- Purpose: show someone looking up at a tool disc from below where its eight stations stand, and which is the first.
- Stations: every 45 degrees round the disc's axis, the first at 180 degrees.
- Mounting face: the disc's flat underside, with four M4 threads at radius 68 mm, at 22.5, 112.5, 202.5 and 292.5 degrees.
- Free room on that face: between radius 41 mm, where screw washers end, and radius 90 mm, where drain holes begin.
- The disc turns at up to 180 degrees/s; the part carries nothing.
- Coolant, chips and wiping must not remove the marks.
- Volume: 300 a year.

Printed marks would not last under coolant and wiping, so they are engraved in a flat ring of 1.5 mm 304, laser-cut and left unpainted.

The ring runs from radius 60 to 84 mm, which keeps it 19 mm from the washers and 6 mm from the drain holes. Four 4.5 mm holes match the disc's threads. They lie midway between stations, so no screw head covers a mark.

Each station has a radial line 14 mm long, 0.3 mm wide and 0.3 mm deep. At its middle radius of 75 mm the width spans 0.23 degrees, fine enough to judge the disc's angle by eye. The depth leaves 1.2 mm of sheet. The first station has two more lines, 3 mm to either side, so it can be told by its triple mark without numerals.

The holes repeat every 90 degrees, so the ring also fits in three wrong positions. The fitter must set the triple mark to the first station.

The part in OpenSCAD (millimetres):

```openscad
// Station ring. A tick marks each station, and two more the first.
// Drawn with its marks up. Turned over about the x axis, it lies under the disc,
// whose angles count anticlockwise as seen from above.

$fn = 360;

STATIONS = 8;
SHEET = 1.5;
RING_RS = [60, 84];  // station ring
RING_SCREW_R = 68;
TICK_R = 75;  // engraved as deep as they are wide
TICK_L = 14;
TICK_W = 0.3;
TICK_STEP = 3;
CLEAR = 4.5;  // M4
eps = 0.01;

module tick() {
    translate([-TICK_L / 2, -TICK_W / 2, SHEET - TICK_W])
        cube([TICK_L, TICK_W, TICK_W + eps]);
}

difference() {
    linear_extrude(SHEET)
        difference() {
            circle(RING_RS[1]);
            circle(RING_RS[0]);
            for (k = [0:3])
                rotate(-180 / STATIONS + 90 * k)
                    translate([RING_SCREW_R, 0])
                        circle(d = CLEAR);
        }

    for (k = [0:STATIONS - 1])
        rotate(360 * k / STATIONS)
            translate([TICK_R, 0, 0])
                tick();
    for (side = [1, -1])
        translate([-TICK_R, side * TICK_STEP, 0])
            tick();
}
```
